This part closes the open side of a gear case and carries one end of three cross shafts. 10,000 a year.

Datum: the joint plane. Places are (distance from the motor flange, height above the underside), in mm.

- Through shaft (34, 44): 6001 bearing, 28 outside, lying 4 to 12 outside the joint, with 0.1 end play. The 12 mm shaft passes out; the housing must end 15 outside.
- Wheel shaft (64.47, 45.34): needle bearing 12 x 8.
- Window shaft (48, 73): needle bearing 14 x 10, up to 1,570 N across.
- Both needle shafts' shims run on faces 4 inside the joint.
- Case: M4 threads at 13 and 84.5, heights 4.5 and 68.5. 3 mm dowels at (85.5, 28.5) and (30, 3.5) stand 4.5 proud.
- Grease pocket: its floor, a 1.8 wall in the case at height 20.5, runs from the rear wall to 50 from the flange. It ends at the joint and must run on in the lid.
- Case outline: 4 to 89 long, 73 high, with a hump of 23.5 radius about the window shaft, cut flat at 83.3. A window of 21 radius runs out at the joint there and must be closed.

Grease inside, dust outside.

Three bearing seats must line up with the case, and the outline has a hump and bosses. At 10,000 a year that suits a die casting in A380. Every seat, dowel hole and screw hole opens toward the joint, so one set-up machines them all in true relation.

The lid is 9 mm thick outside with a pocket behind, which leaves a 2.8 mm wall, or 2.2 mm behind the label's recess. Bosses with 3 degrees of draft rise from it to each bearing. The two needle bosses reach 4.4 mm into the case, and the shims' faces are sunk 0.4 mm into their ends. Their seats are reamed 0.03 under the cups' size, because thin drawn cups need a tight seat in aluminium. A tongue beside the window boss fills the end of the window with 0.4 mm of play.

The corners are sunk to 3.5 mm under the screw heads. The dowel holes are 3.02, so the lid slips on. Its rim stands 0.3 mm back from the case's edge, so small casting errors don't overhang.

The part in CadQuery (millimetres):

```python
"""Lid. The joint plane is y = 20, and +y points out of the case; x = 0 is the motor flange, with the lid on the -x side; z is the height above the underside."""

import math
import cadquery as cq

WORM_MODULE = 0.8
WORM_PITCH_D = 9.6
WHEEL_TEETH = 30
LEAD_ANGLE = math.degrees(math.asin(WORM_MODULE / WORM_PITCH_D))
WORM_LEAD = math.pi * WORM_MODULE / math.cos(math.radians(LEAD_ANGLE))
WHEEL_PITCH_D = WHEEL_TEETH * WORM_LEAD / math.pi
WORM_CENTRES = (WORM_PITCH_D + WHEEL_PITCH_D) / 2
FINE_CENTRES = 30.5
MOTOR_SQUARE = 57
MOTOR_Z = MOTOR_SQUARE / 2
OUTPUT_AT, WINDOW_AT = (-34, 44), (-48, 73)
WHEEL_Z = MOTOR_Z + WORM_CENTRES
WHEEL_AT = (OUTPUT_AT[0] - math.sqrt(FINE_CENTRES**2 - (WHEEL_Z - OUTPUT_AT[1]) ** 2), WHEEL_Z)
LEAD_IN = 0.4
SMALL_EDGE = 0.3
R6 = 0.03  # a drawn cup's seat in light metal is reamed so much under size
END_PLAY = 0.1  # of each cross shaft; set by the choice of its shims, which come in steps of 0.1
CLEARANCE = {2.5: 2.7, 3: 3.4, 4: 4.5}
BEARING_6001 = (12, 28, 8)
CUP_D = 12
CUP_L = 8
CUP_SUNK = 0.3
LARGE_CUP = (10, 14, 10)  # HK1010, in the lid beside the window gear's mesh
DOWEL_D = 3
DOWEL_STOCK = 0.1
DOWEL_MOUTH = 0.3
DOWEL_PLAY = 0.02  # the lid's holes are reamed so much over size, and slip on
CASE_L = 89
CASE_H = 73
CASE_R = 4.5
EDGE_R = 1.2
SPLIT_Y = 20
BOSS_DRAFT = 3
WALL = 2.5
FLOOR_R = 0.8
FLANGE_R = 2.5
BOSS_D, BOSS_Y, SHAFT_HOLE_D = 40.5, 35, 14.5
LAND_D = 53
LAND_H = 0.2
LABEL_AT, LABEL_SIZE, LABEL_DEPTH = (-69.3, 35.5), (13.5, 38.5), 0.6
HUMP_R = 23.5
HUMP_TOP = 83.3
SEAT_BOSS_D, SEAT_BOSS_Y, BEARING_FLOOR_Y = 34, 23.5, 32
SEAT_RELIEF_D, SEAT_RELIEF = 23, 0.6
CUP_BOSS_D = 19
SPOT_D = 17
SPOT_DEPTH = 0.4
CUP_SEAT_D = CUP_D - R6
CUP_SEAT_DEPTH = CUP_L + CUP_SUNK
REAM_STOCK, LARGE_REAM_STOCK, REAM_SHORT = 0.27, 0.22, 0.6
POCKET_WALL, SHELF_Z, SHELF_END = 1.8, 20.5, -50.5  # the case's grease pocket: its floor runs on in the lid
MOUNT_XS = (-70, -30)
LID_SCREWS = [(x, z) for x in (CASE_R - CASE_L, -13) for z in (CASE_R, CASE_H - CASE_R)]
DOWELS, DOWEL_BOSS_D, DOWEL_DEPTH = [(-85.5, MOTOR_Z), (MOUNT_XS[1], 3.5)], 6.4, 5.5
LID_Y, LID_FRONT, LID_DRAFT, SEAM = 29, -4, 2, 0.3  # the lid stands back from the case's edge by the seam
LID_FLOOR_Y, LID_CUP_Y = 26.2, 16
LID_SEATS = {WHEEL_AT: (CUP_SEAT_D, CUP_SEAT_DEPTH, REAM_STOCK), WINDOW_AT: (LARGE_CUP[1] - R6, LARGE_CUP[2] + CUP_SUNK, LARGE_REAM_STOCK)}  # of the needle bearings
NOTCH, NOTCH_Y, NOTCH_R = 6, 23.5, 3
BUMP_R, TONGUE_PLAY = 11.8, 0.4


def slope(degrees):
    return math.tan(math.radians(degrees))


def side(y):
    """A sketch plane across the output shaft, with x and z as its coordinates; it looks toward -y."""
    return cq.Plane((0, y, 0), (1, 0, 0), (0, -1, 0))


def cross(at, y=0.0, way=1):
    """The frame of a cross shaft's axis at y, looking along way * y."""
    return cq.Plane((at[0], y, at[1]), (1, 0, 0), (0, way, 0))


def drafted(outline, y, length, draft):
    """A cast block whose outline lies at y; it runs along y by the signed length and narrows by the draft."""
    base = next(iter(outline)).outerWire()
    end = base.offset2D(-abs(length) * slope(draft), "intersection")[0].moved(cq.Location((0, 0, -length)))
    return cq.Solid.makeLoft([base, end]).moved(side(y).location)


def turned(profile):
    """A solid of revolution about z from its half section [(radius, z), ...]."""
    return cq.Workplane("XZ").polyline(profile).close().revolve(360, (0, 0, 0), (0, 1, 0))


def cone(plane, d, length, draft):
    """A cast boss or cored hole that stands on the plane and narrows away from it."""
    return cq.Solid.makeCone(d / 2, d / 2 - length * slope(draft), length).moved(plane.location)


def stepped_hole(plane, steps, mouth=LEAD_IN):
    """A hole that goes in along the plane's normal: steps are (diameter, depth)."""
    d, depth = steps[0]
    profile = [(0, -1), (d / 2 + mouth, -1)]
    if mouth:
        profile += [(d / 2 + mouth, 0), (d / 2, mouth)]
    profile.append((d / 2, depth))
    for (_, top), (d, depth) in zip(steps, steps[1:]):
        profile += [(d / 2, top), (d / 2, depth)]
    return turned(profile + [(0, steps[-1][1])]).val().moved(plane.location)


def reamed_hole(plane, d, depth, stock=REAM_STOCK, mouth=SMALL_EDGE):
    return stepped_hole(plane, [(d, depth), (d - stock, depth + REAM_SHORT)], mouth)


def bearing_seat():
    """H7 seat of a 6001, whose shoulder touches the outer ring only. The lid's seat has the end play."""
    depth = BEARING_FLOOR_Y - SEAT_BOSS_Y + END_PLAY
    return stepped_hole(cross(OUTPUT_AT, SEAT_BOSS_Y), [(BEARING_6001[1], depth), (SEAT_RELIEF_D, depth + SEAT_RELIEF), (SHAFT_HOLE_D, BOSS_Y)])


def output_boss(y):
    """The round boss of the through shaft, on its shallow land, on the side face at y."""
    high = BOSS_Y - y
    boss = (
        turned([(0, 0), (LAND_D / 2, 0), (LAND_D / 2 - LAND_H, LAND_H), (BOSS_D / 2 + high * slope(2 * BOSS_DRAFT), LAND_H), (BOSS_D / 2, high), (0, high)])
        .edges()
        .filter(lambda e: e.geomType() == "CIRCLE" and BOSS_D / 2 - 1 < e.radius() < BOSS_D / 2 + 1)
        .fillet(EDGE_R * 0.8)
    )
    return boss.val().moved(cross(OUTPUT_AT, y).location)


def label_recess(y):
    outline = cq.Sketch().push([LABEL_AT]).rect(*LABEL_SIZE).reset().vertices().fillet(1.5).reset()
    return drafted(outline, y, -LABEL_DEPTH, 15)


def hump_outline(inset=0.0):
    return (
        cq.Sketch()
        .push([WINDOW_AT])
        .circle(HUMP_R - inset)
        .reset()
        .push([(WINDOW_AT[0], HUMP_TOP - inset - HUMP_R / 2)])
        .rect(3 * HUMP_R, HUMP_R, mode="i")
        .reset()
        .clean()
        .vertices(">Y")
        .fillet(2)
        .reset()
    )


def corner_outline(at, reach, radius):
    """The corner of the case that holds a lid screw, as far as reach beyond the screw."""
    half = 3 * NOTCH
    centre = (at[0] + math.copysign(half - reach, at[0] - OUTPUT_AT[0]), at[1] + math.copysign(half - reach, at[1] - MOTOR_Z))
    return cq.Sketch().push([centre]).rect(2 * half, 2 * half).reset().vertices().fillet(radius).reset()


def round_corners(sketch, radius):
    """Fillets the vertices at which a sketch's outline has a kink."""
    edges = [e for face in sketch for e in face.Edges()]

    def kinked(vertex):
        ways = [e.tangentAt(t) for e in edges for t in (0, 1) if (e.positionAt(t) - vertex.Center()).Length < 1e-4]
        return abs(ways[0].dot(ways[1])) < 0.99

    return sketch.vertices().filter(kinked).fillet(radius).reset()


def lid_casting():
    tongue = (  # reaches into the window and closes its end
        cq.Sketch()
        .push([WINDOW_AT])
        .circle(HUMP_R - WALL - TONGUE_PLAY)
        .reset()
        .push([(WINDOW_AT[0], HUMP_TOP - SEAM - (WALL - SEAM) / 2)])
        .rect(3 * HUMP_R, WALL - SEAM, mode="i")
        .reset()
        .clean()
        .vertices()
        .fillet(0.6)
        .reset()
    )
    return (
        lid_skin()
        .cut(lid_pocket())
        .union(drafted(tongue, SPLIT_Y, LID_CUP_Y - SPOT_DEPTH - SPLIT_Y, BOSS_DRAFT))
        .union(cone(cross(WINDOW_AT, SPLIT_Y, -1), 2 * BUMP_R, SPLIT_Y - LID_CUP_Y + SPOT_DEPTH, BOSS_DRAFT))
        .union(cone(cross(WHEEL_AT, LID_FLOOR_Y, -1), CUP_BOSS_D + 1, LID_FLOOR_Y - LID_CUP_Y + SPOT_DEPTH, BOSS_DRAFT))
    )


def lid_skin():
    length, height = CASE_L + LID_FRONT - SEAM, CASE_H - 2 * SEAM
    outline = (
        hump_outline(SEAM)
        .push([(LID_FRONT - length / 2, SEAM + height / 2)])
        .rect(length, height)
        .reset()
        .clean()
        .vertices("<X")
        .fillet(CASE_R - SEAM)
        .reset()
        .vertices(">X")
        .fillet(FLANGE_R)
        .reset()
        .push([WINDOW_AT])
        .circle(BUMP_R)
        .reset()
        .clean()
    )
    outline = round_corners(outline, EDGE_R)
    skin = (
        cq.Workplane(obj=drafted(outline, SPLIT_Y, LID_Y - SPLIT_Y, LID_DRAFT))
        .faces(">Y")
        .edges()
        .fillet(EDGE_R / 2)
        .union(output_boss(LID_Y))
    )
    for at in LID_SCREWS:  # sunk corners for the screw heads
        skin = skin.cut(drafted(corner_outline(at, NOTCH, NOTCH_R), NOTCH_Y, LID_Y + 1 - NOTCH_Y, -BOSS_DRAFT))
    return skin.cut(label_recess(LID_Y))


def lid_pocket():
    length, height = CASE_L + LID_FRONT - 2 * WALL, CASE_H - 2 * WALL
    outline = (
        hump_outline(WALL)
        .push([(LID_FRONT - WALL - length / 2, WALL + height / 2)])
        .rect(length, height)
        .reset()
    )
    for at in LID_SCREWS:
        outline = outline.face(corner_outline(at, NOTCH + WALL, NOTCH_R + WALL), mode="s")
    outline = (
        outline.push(DOWELS)
        .circle(DOWEL_BOSS_D / 2, mode="s")
        .reset()
        .push([WINDOW_AT])
        .circle(BUMP_R, mode="s")
        .reset()
        .push([((SHELF_END - CASE_L) / 2, SHELF_Z)])
        .slot(SHELF_END + CASE_L, POCKET_WALL, mode="s")
        .reset()
        .clean()
    )
    outline = round_corners(outline, 1)
    pocket = cq.Workplane(obj=drafted(outline, SPLIT_Y, LID_FLOOR_Y - SPLIT_Y, BOSS_DRAFT))
    for at, d, y in ((WHEEL_AT, CUP_BOSS_D + 1, LID_CUP_Y - SPOT_DEPTH), (OUTPUT_AT, SEAT_BOSS_D, SEAT_BOSS_Y)):
        pocket = pocket.cut(cone(cross(at, LID_FLOOR_Y, -1), d, LID_FLOOR_Y - y, BOSS_DRAFT))
    return pocket.faces(">Y").edges().fillet(FLOOR_R * 0.75)


lid = lid_casting().cut(bearing_seat())
for at, seat in LID_SEATS.items():
    lid = lid.cut(stepped_hole(cross(at, LID_CUP_Y - SPOT_DEPTH), [(SPOT_D, SPOT_DEPTH)], mouth=0))
    lid = lid.cut(reamed_hole(cross(at, LID_CUP_Y), *seat))
for at in LID_SCREWS:
    lid = lid.cut(stepped_hole(cross(at, SPLIT_Y), [(CLEARANCE[4], LID_Y - SPLIT_Y)], mouth=0))
for at in DOWELS:
    lid = lid.cut(reamed_hole(cross(at, SPLIT_Y), DOWEL_D + DOWEL_PLAY, DOWEL_DEPTH, DOWEL_STOCK + DOWEL_PLAY, DOWEL_MOUTH))

result = lid
```
